- Fixed part of a tiny brushless motor: it carries the stator and both bearings, and stands on a flat plate.
- Datum: the plate's top, z = 0, on the motor's axis.
- Four M2 screws come up through the plate on a 9 mm circle and reach z 2.
- Stator: 5.0 mm bore, from z 3.8 to 6.8. Its coil ends hang down to z 3.0.
- Two ball bearings, 1.5 x 4 x 2 mm: one from z 0 to 2, the other from z 5.3 to 7.3. They take only a light press.
- A 13.7 mm bell turns round the stator, with its lower rim at z 3.1.
- Loads: 7 mN m of reaction torque, 1.4 N of lift, 20 N in a hard landing. The shaft runs at up to 50,000 rpm.
- The windings are cooled by the propeller's air.
- 8,000 a year.

At 50,000 rpm the two bearings must share one axis, so I turn the tube and both seats in a single chucking. The seats are 3.99 mm for a light press, and a 3.3 mm bore between them leaves a step that locates each bearing. Outside, the tube is 4.97 mm, which leaves 0.03 mm for glue in the stator's bore and a wall of 0.49 mm round the upper bearing. A 5.8 mm shoulder stops the stator at z 3.8.

The foot is milled to a cross, 12.4 mm across with arms 3.4 mm wide, so that air reaches the windings between them. It is 2 mm thick. That gives each screw 2 mm of thread and leaves 1 mm under the coil ends. Fillets of 2 mm fill the corners of the cross.

6061-T6 turns and taps cleanly, is light, and takes an anodised finish.

The model, in CadQuery:

```python
"""Motor base."""

import cadquery as cq

M2 = 2
MOTOR_PCD = 9
MOTOR_FEET = [(MOTOR_PCD / 2, 0), (0, MOTOR_PCD / 2), (-MOTOR_PCD / 2, 0), (0, -MOTOR_PCD / 2)]
BASE_T, BASE_FOOT_D, BASE_HUB_D, BASE_CORNER = 2, 3.4, 5.8, 2
TUBE_D, TUBE_TOP, TUBE_STEP, GLUE_PLAY = 5, 7.3, 3.3, 0.03
BEARING_D = 4
BEARING_W = 2
BEARING_Z = (0, TUBE_TOP - BEARING_W)
SEAT_D = BEARING_D - 0.01  # a light press, as so small a bearing takes no more; the step locates it
STATOR_Z = 3.8
EDGE = 0.15


def turned(profile):
    """A half section through points (radius, z), revolved about Z."""
    return cq.Workplane("XZ").polyline(profile).close().revolve(360, (0, 0, 0), (0, 1, 0))


def base_cross():
    length = MOTOR_PCD + BASE_FOOT_D
    cross = (
        cq.Workplane("XY")
        .slot2D(length, BASE_FOOT_D)
        .extrude(BASE_T)
        .union(cq.Workplane("XY").slot2D(length, BASE_FOOT_D, 90).extrude(BASE_T))
    )
    inner = cq.selectors.BoxSelector((-BASE_FOOT_D, -BASE_FOOT_D, -1), (BASE_FOOT_D, BASE_FOOT_D, BASE_T + 1))
    return cross.edges("|Z").edges(inner).fillet(BASE_CORNER)


seat, step, tube = SEAT_D / 2, TUBE_STEP / 2, (TUBE_D - GLUE_PLAY) / 2
low, high = BEARING_Z[0] + BEARING_W, BEARING_Z[1]
base = (
    base_cross()
    .union(turned([(0, 0), (BASE_HUB_D / 2, 0), (BASE_HUB_D / 2, STATOR_Z), (tube, STATOR_Z), (tube, TUBE_TOP - EDGE), (tube - EDGE, TUBE_TOP), (0, TUBE_TOP)]))
    .cut(turned([(0, 0), (seat + EDGE, 0), (seat, EDGE), (seat, low), (step, low), (step, high), (seat, high), (seat, TUBE_TOP - 0.1), (seat + 0.1, TUBE_TOP), (0, TUBE_TOP)]))
    .cut(cq.Workplane("XY").pushPoints(MOTOR_FEET).circle(M2 / 2).extrude(BASE_T))
)

result = base
```
